- Wear face on the soft steel clamp bar of a hand shear. A hand-turned eccentric presses on it to hold the sheet.
- Datum: the middle of its seat in the bar. The seat is flat for 65 mm along the bar and 20 wide, with M5 threads 12 deep at ±23.
- The eccentric is set for a face 8 above the seat.
- Eccentric: steel, 42 in diameter and 20 wide, lying across the bar. A flat on it opens the clamp wide, and ends in noses of radius 6. On 2 mm sheet the load begins to build up while a nose still bears on the pad. Its line of contact wanders up to 11 from the middle as it turns.
- Load: 1.5 kN, sliding under pressure at every clamping, several times a minute.
- Oiled daily; metal dust about.
- It should be replaceable with hand tools. 300 a year.

Sliding under a line load wears a soft face, and a worn face costs clamping stroke. The contact pressure is √(1500 / 18 x 115 000 / (π x 21)) = 380 MPa under the eccentric's round. Under its nose it would be √(1500 / 18 x 115 000 / (π x 6)) = 710 MPa if the full load came on there, which is the most that the face can see. The pad is therefore O1 tool steel, hardened, while the bar itself can stay soft.

It is a plain block, 64 x 18 x 8. The 8 brings its face to the height for which the eccentric is set, and both faces are ground after hardening to hold that size. The length of 64 just fits the flat of the seat, and the width of 18 stays 1 inside each side of the bar.

Two countersunk M5 screws hold it, with their heads 0.3 below the face. The countersinks begin 17 from the middle and the contact stays within 11, so the eccentric never runs over a hole.

The block is sawn from flat stock, then faced and countersunk while it is still soft.

The model, in build123d:

```python
"""Cam pad. Origin: the middle of the hardened face on which the eccentric bears."""

from build123d import *

HEAD_SINK = 0.3
CAM_PAD_L = 64
CAM_PAD_W = 18
CAM_PAD_T = 8
CAM_PAD_SCREWS = (-23, 23)
CLEARANCE = {3: 3.4, 5: 5.5, 6: 6.6, 8: 9, 10: 11, 12: 13.5, 16: 17.5}
BELOW = (Align.CENTER, Align.CENTER, Align.MAX)


def drill(places, d, depth):
    with Locations(*places):
        Cylinder(d / 2, depth, align=BELOW, mode=Mode.SUBTRACT)


def sink_radius(d):
    """At the mouth of a countersink for an ISO 10642 head, which lies HEAD_SINK under the face."""
    return 1.12 * d + HEAD_SINK


def countersink(places, d, depth):
    drill(places, CLEARANCE[d], depth)
    with Locations(*places):
        Cone(d / 2, sink_radius(d), sink_radius(d) - d / 2, align=BELOW, mode=Mode.SUBTRACT)


with BuildPart() as pad:
    Box(CAM_PAD_L, CAM_PAD_W, CAM_PAD_T, align=BELOW)
    countersink([Pos(x, 0, 0) for x in CAM_PAD_SCREWS], 5, CAM_PAD_T)

result = pad.part
```
